A small hollow-shaft motor needs a nut that preloads its bearings and also carries the ring magnet for its angle sensor. The shaft is threaded M5 × 0.35 and ends 1.55 mm above the upper bearing. On that bearing's inner ring lies a wave washer, 6.1 mm outside and 0.1 mm thick, which gives 3.5 N when held at 0.15 mm. The magnet is 8 mm outside, 6 mm inside and 1.2 mm high, magnetised across its diameter, and should end level with the shaft; a fixed board reaches half way round it at 4.3 mm radius, so the nut can only be turned from above. With three motors in each product we use 4,500 a year, and the joint must open again for repair.

Brass C360 doesn't short the magnet's field as a steel nut inside the ring would, and it cuts a clean fine thread. The collar is turned and tapped in one chucking, then slotted.

It is 1.4 mm high, which fills the space from the pressed washer to the shaft's end and gives four turns of thread. A Ø6.6 mm flange, 0.2 mm thick, covers the whole washer below and seats the magnet above. The Ø5.98 mm neck centres the magnet, which is bonded on.

Two slots in the top, 1 mm wide and 0.4 mm deep, take a pin key from above. The setting needs no gauge: run the collar down until the washer is flat, then back it off a seventh of a turn. That is 0.35/7 = 0.05 mm, which brings the washer from 0.1 to 0.15 mm. A weak thread lock holds it and lets it be undone.

The model, in build123d:

```python
"""Magnet collar. The nut that closes a joint. It is run down until the wave washer is flat, backed off a seventh of a turn, and locked with a weak compound.
Heights count from the floor of the motor's rotor cup, 6.7 mm below the top of the upper bearing."""

from build123d import *

BEARING = (5, 9, 3)
BEARING_AT = (0.2, 3.7)
SHAFT_TOP = 8.25
RETAINED_PLAY = 0.02
WASHER_H = 0.15
COLLAR_D, COLLAR_FLANGE_D, COLLAR_FLANGE_H, COLLAR_SLOT = 6, 6.6, 0.2, (1, 0.4)
WASHER_AT = BEARING_AT[1] + BEARING[2]
COLLAR_AT = WASHER_AT + WASHER_H
MAGNET_AT = COLLAR_AT + COLLAR_FLANGE_H


def polygon(points, plane=Plane.XY):
    with BuildSketch(plane) as sketch:
        Polygon(*points, align=None)
    return sketch.sketch


def turn(points, frame=Plane.XY, mode=Mode.ADD):
    """Revolves a half section of (radius, height) about the frame's z."""
    section = polygon(points, Plane(frame.origin, x_dir=frame.x_dir, z_dir=-frame.y_dir))
    revolve(section, Axis(frame.origin, frame.z_dir), mode=mode)


def prism(sketch, low, high, frame=Plane.XY, mode=Mode.ADD):
    """Extrudes a flat sketch between two heights of the frame."""
    extrude(frame.offset(low).location * sketch, high - low, dir=frame.z_dir, mode=mode)


def pocket(sketch, low, high, frame=Plane.XY):
    prism(sketch, low, high, frame, Mode.SUBTRACT)


def oblong(width, length, centre=(0, 0), radius=0):
    with BuildSketch() as sketch:
        with Locations(centre):
            RectangleRounded(width, length, radius) if radius else Rectangle(width, length)
    return sketch.sketch


bore, neck, flange, (slot_w, slot_h) = BEARING[0] / 2, (COLLAR_D - RETAINED_PLAY) / 2, COLLAR_FLANGE_D / 2, COLLAR_SLOT
with BuildPart() as collar:
    turn([(bore, COLLAR_AT), (flange, COLLAR_AT), (flange, MAGNET_AT), (neck, MAGNET_AT), (neck, SHAFT_TOP - 0.1),
          (neck - 0.1, SHAFT_TOP), (bore, SHAFT_TOP)])
    pocket(oblong(COLLAR_FLANGE_D, slot_w), SHAFT_TOP - slot_h, SHAFT_TOP)  # for a pin key

result = collar.part
```
